In the fist of a toy robot's claw arm, one block joins a plate below to the plate that carries one of the fingers. Below it are two studs, 4.8 mm wide, 1.7 mm high and 8 mm apart; 9.6 mm above their base lies the upper plate, whose underside has a hollow 4.76 mm wide with a 3.24 mm post midway between the same two centres, and the neighbouring blocks leave 16 x 8 mm in plan. The claw holds 5 g, 21 mm forward of the block's middle, children pull the joint apart by hand, and 50,000 are needed a year in red, besides 200,000 of the same shape in yellow for the forearms' edges.

Everything here hangs on the grip of two studs, so the fit comes first. The block is moulded in ABS, whose low shrinkage lets a tool hold it to about 0.01 mm.

It is 15.8 x 7.8 mm, with 0.1 mm of play to each neighbour, and 9.6 mm high, with two studs on top for the upper plate. The hollow is 4.76 mm wide at its mouth. A 3.24 mm post stands between the two studs below, so each stud is pinched by three walls and the post, with 0.02 mm of interference at each, measured at the mouth.

The walls are 1.5 mm and the roof 1.1 mm. The claw's load is only 0.05 N x 21 mm = 1 N mm, so it doesn't decide these thicknesses. The walls' stiffness does matter to the grip, as it sets how hard the interference pinches a stud.

The tool parts at the foot, and one core forms hollow and post. Draft of 0.6 degrees narrows the hollow upward, so the fit is set at the foot, where the studs enter, and tightens from there: 1.7 mm x tan 0.6° = 0.018 mm a side, which brings the interference to nearly 0.04 mm at the studs' tops.

CAD program (CadQuery, mm):

```python
"""Brick 1x2."""

import math
import cadquery as cq

PITCH = 8
BRICK = 9.6
PLAY = 0.1  # off each side of a piece
CLUTCH = 0.04
DRAFT = 0.6
SLOPE = math.tan(math.radians(DRAFT))
STUD_D = 4.8
STUD_H = 1.7
WALL, ROOF = 1.5, 1.1
POST_D, STUD_WALL = PITCH - STUD_D + CLUTCH, WALL + CLUTCH / 2


def drafted(x, y, height):
    """A block with draft: it has its full size at the bottom."""
    return cq.Workplane("XY").rect(x, y).extrude(height, taper=DRAFT)


def size(count, wall=0):
    return count * PITCH - 2 * (PLAY + wall)


nx = 2
ny = 1
height = BRICK
depth = height - ROOF

# The hollow of a brick, with the pin that pinches the studs against its walls
hollow = drafted(size(nx, STUD_WALL), size(ny, STUD_WALL), depth)
pin = cq.Workplane(obj=cq.Solid.makeCone(POST_D / 2, POST_D / 2 + SLOPE * depth, depth))

studs = (
    cq.Workplane("XY")
    .workplane(offset=height)
    .rarray(PITCH, PITCH, nx, ny)
    .circle(STUD_D / 2)
    .extrude(STUD_H)
)

result = drafted(size(nx), size(ny), height).cut(hollow).union(pin).union(studs)
```
